- Gives lift to one end of a pool robot's float handle: 4 N, within 0.3 N. With more, too little weight would hold the robot down.
- Lies in a round plastic housing that floods. Datum: inner face of its closed end, on the axis, mm.
- Housing bore: 82.7 across at 0, widening steadily to 85 at 109.5. A flat cap closes it at 112.3.
- A button well fills part of the bore: 22.2 wide, from 28 above the axis outward, from 0 to 20.6.
- It must not slide about in the housing.
- Water pressure to 0.05 MPa; 6 to 40 °C; chlorine, salt.
- Sealed in for life. 40,000 a year.

The housing floods, so the lift has to come from something that cannot fill with water. Closed-cell bead foam of 0.1 kg per litre does that even if the housing cracks. It is steamed to shape in a shut mould.

The lift sets the volume: 0.45 litre x 0.9 x 9.81 = 4.0 N. The bore would hold more than that, and a full plug would lift too much. The body is therefore only 81 mm long, and a nose 32 mm across goes on for another 31 mm until it stands 0.2 mm from the cap. The nose keeps the core from sliding and adds little volume.

The body tapers from 84.2 to 81.4 mm, so it slides in easily and leaves the mould. A pocket clears the flat faces of the button well by 0.5 mm or more. The corner at the nose's root is rounded to 3 mm, because foam tears at sharp corners. The pocket's inside corners are rounded for the same reason, but only to 1 mm. That leaves 0.3 mm to the corners of the well, and 3 mm would run into them.

The model, in OpenSCAD:

```openscad
/* Float core. Its nose stands against the cap; the room round the nose floods through the housing's vent.
X runs along the housing's axis toward the cap, and the button well lies toward +Z. The brief's 0 is at x = 107.5. */

$fn = 96;

FLOAT_R = 44.7;
FLOAT_X = [105, 217];
FLOAT_END_X = 223;
FLOAT_WALL = 2.2;
CORE_X = 189;
CORE_NOSE_D = 32;  // leaves the robot about 0.4 kg of weight under water
CORE_DRAFT = 1;
CORE_CHAMFER = 2;
NOSE_DRAFT = 3;
NOSE_FILLET = 3;
LATCH_X = 117;
LATCH_W = 17;
LATCH_FLOOR = 30.35;
LATCH_BOX = LATCH_W / 2 + 2.6;
POCKET_DRAFT = 1;
POCKET_FILLET = 1;  // the pocket's inside corners, clear of the well's

inner = FLOAT_X[0] + 2.6;
outer = FLOAT_END_X - 3.4;

// The core and its nose, as (radius, height) revolved about X.
module body() {
    r = FLOAT_R - FLOAT_WALL - 0.4;
    r_inner = r - (CORE_X - inner) * tan(CORE_DRAFT);
    across = CORE_CHAMFER * sin(CORE_DRAFT);
    along = CORE_CHAMFER * cos(CORE_DRAFT);

    nose_r = CORE_NOSE_D / 2;
    nose_end_r = nose_r - (outer - CORE_X) * tan(NOSE_DRAFT);
    fillet_r = nose_r - NOSE_FILLET * tan(NOSE_DRAFT) + NOSE_FILLET / cos(NOSE_DRAFT);
    steps = 24;

    rotate([90, 0, 90])
        rotate_extrude($fn = 288)
            polygon(concat(
                [
                    [0, inner],
                    [r_inner - CORE_CHAMFER, inner],
                    [r_inner + across, inner + along],
                    [r - across, CORE_X - along],
                    [r - CORE_CHAMFER, CORE_X]
                ],
                [
                    for (i = [0 : steps])
                        let (a = -90 - i * (90 - NOSE_DRAFT) / steps)
                            [fillet_r + NOSE_FILLET * cos(a),
                             CORE_X + NOSE_FILLET * (1 + sin(a))]
                ],
                [[nose_end_r, outer], [0, outer]]
            ));
}

// Narrows toward +X; runs out past the core's end and its top.
module pocket() {
    end = LATCH_X + LATCH_BOX + 0.5;
    inset = POCKET_FILLET / cos(POCKET_DRAFT);

    hull()
        for (x = [inner - 2 * POCKET_FILLET, end - POCKET_FILLET]) {
            lean = (x - inner) * tan(POCKET_DRAFT);
            for (side = [-1, 1], z = [LATCH_FLOOR - 3.4 + lean + inset, FLOAT_R + 5])
                translate([x, side * (LATCH_BOX + 1 - lean - inset), z])
                    sphere(POCKET_FILLET);
        }
}

difference() {
    body();
    pocket();
}
```
